- Base for the small porcelain bushing that brings a transformer's core earth out through the cover.
- Datum: the bushing's axis. The cover is flat 12.7 mm steel with a 46 mm hole; rain can stand on it.
- The porcelain's tail, 42 mm across, passes down through this part. A flat gasket, 43 mm inside and 73 mm outside, seals on top of it.
- Four M10 weld studs stand on it, on a 100 mm circle at 45 degrees to the tank's axes. Each has a weld collar up to 14 mm across.
- A split clamp presses the porcelain down. Its feet land beside the studs, between 80 and 126 mm diameter.
- Oil at 35 kPa pushes up on the gasket's area with 0.035 x 4,185 = 146 N.
- The nearest fitting on the cover begins 97 mm from the axis.
- One to a transformer, so 150 a year.

The gasket should not sit in standing water, and the studs need a firm base. A flat ring of 6.35 mm mild steel plate, laser cut and welded to the cover, answers both. It lifts the gasket 6.35 mm above the cover. The studs are welded to the ring, so the cover needs no stud holes that could leak.

The outside diameter is 126 mm. The clamp's feet then land on it over their full depth, and 6 mm of plate remains outside each stud's weld collar.

The hole is 46 mm, the same as the cover's, and leaves 2 mm all round the porcelain's tail. The gasket still bears on a band 13.5 mm wide, from 46 to 73 mm diameter.

Both faces stay as rolled, since a soft flat gasket needs no machined groove. The ring is painted with the cover.

The part in build123d (millimetres):

```python
"""Earth seat."""

from build123d import *

PLATE_6 = 6.35
CORE = dict(
    body=56, shoulder=76, tail=42, tail_l=75, grooves=0, bore=22, neck=38, top=178, metal_cap=0, stem_top=245,
    sheds=3, shed_from=82, shed_pitch=36, shed_d=(108, 108), shed_root=16, droop=4, hole=46, circle=100, studs=4, clamp=126,
)


def ring(outer, inner, length):
    with BuildPart() as part:
        with BuildSketch():
            Circle(outer / 2)
            if inner:
                Circle(inner / 2, mode=Mode.SUBTRACT)
        extrude(amount=length)
    return part.part


kind = CORE

result = ring(kind["clamp"], kind["hole"], PLATE_6)
```
